- Closes the rear of a media cabinet and keeps the case square when it is pushed sideways at the top with 150 N.
- Datums: floor and centre line.
- It lies on the flush rear faces of two posts (430 to 470 either side, tops at 1,050), a lower rail (104 to 144 high), a fixed shelf (850 to 868) and an upper rail (1,020 to 1,050).
- Plugs 55 across must pass into two bays, each from 9 to 430 off the centre and 868 to 1,020 high, and into three levels below. Loose shelves there may lie anywhere from 335 to 417 and from 575 to 657.
- Door frames hide the middle 100 from the front.
- A 4.2 mm wall-tie screw enters the upper rail on the centre line, at 1,035.
- The buyer fits it with a screwdriver. 3,000 a year.

One flat sheet braces the whole case, so there are no brackets to show in the bays. Plywood 4 thick is enough: 150 N over a 920 width is 0.16 N/mm of shear, or about 36 N on a screw at the widest pitch of 220.

The sheet is 920 × 946. It laps 30 onto each post, which leaves room for screws and keeps its edge 10 in from the sides. Twenty-four countersunk holes for 3 mm screws follow the posts, both rails and the fixed shelf.

Five holes of 63 let plugs and air through. Two are centred in the bays. Three lie on the centre line at 255, 495 and 735, clear of every shelf position and hidden behind the door frames. A plain 4.5 hole passes the tie's screw into the rail. Everything is cut and bored on the router from one face.

CAD program (OpenSCAD, mm):

```openscad
// Back.

$fn = 96;

HEIGHT = 1070;
TOP = 20;
SPAN = 860;
UPPER_RAIL = 30;
LOWER_RAIL = 40;
BASE_Z = 104;
BOARD = 18; // shelves and divider
CABLE_HOLE = 63;
VENT_ZS = [255, 495, 735]; // a hole for cords and air at each level behind the doors' meeting stiles
BACK = 4;
BACK_LAP = 30; // the back covers so much of each rear post
DOOR_HEIGHT = 700;
GAP = 3;
SCREW = 3;
LONG_SCREW = 4;
SCREW_PLAY = 0.5;
BACK_XS = [-330, -110, 110, 330];
BACK_ZS = [160:168:1000];
BOTH = [-1, 1];
INNER_X = SPAN / 2;
CASE_Z = HEIGHT - TOP;
FLOOR_Z = BASE_Z + LOWER_RAIL;
UNDER_BAY_Z = FLOOR_Z + DOOR_HEIGHT + 2 * GAP;
BAY_Z = UNDER_BAY_Z + BOARD / 2;
BAY_FLOOR_Z = UNDER_BAY_Z + BOARD;
BAY_HEIGHT = CASE_Z - UPPER_RAIL - BAY_FLOOR_Z;
STRAP_Z = CASE_Z - UPPER_RAIL / 2;
BACK_X = INNER_X + BACK_LAP / 2;
BACK_SCREWS = concat(
    [for (x = [-BACK_X, BACK_X], z = BACK_ZS) [x, z]],
    [for (x = BACK_XS, z = [BASE_Z + LOWER_RAIL / 2, BAY_Z, STRAP_Z]) [x, z]]
);
eps = 0.01;

// Through hole along Y
module hole(x, z, d) {
    translate([x, -BACK - eps, z])
        rotate([-90, 0, 0])
            cylinder(h = BACK + 2 * eps, d = d);
}

// Screw hole with a 90 degree countersink in the face at y = 0
module csk_hole(x, z) {
    hole(x, z, SCREW + SCREW_PLAY);
    translate([x, -SCREW, z])
        rotate([-90, 0, 0])
            cylinder(h = SCREW + eps, r1 = 0, r2 = SCREW + eps);
}

difference() {
    translate([-SPAN / 2 - BACK_LAP, -BACK, BASE_Z])
        cube([SPAN + 2 * BACK_LAP, BACK, CASE_Z - BASE_Z]);

    for (side = BOTH)
        hole(side * (SPAN + BOARD) / 4, BAY_FLOOR_Z + BAY_HEIGHT / 2, CABLE_HOLE);

    for (z = VENT_ZS)
        hole(0, z, CABLE_HOLE);

    for (p = BACK_SCREWS)
        csk_hole(p[0], p[1]);

    hole(0, STRAP_Z, LONG_SCREW + SCREW_PLAY);
}
```
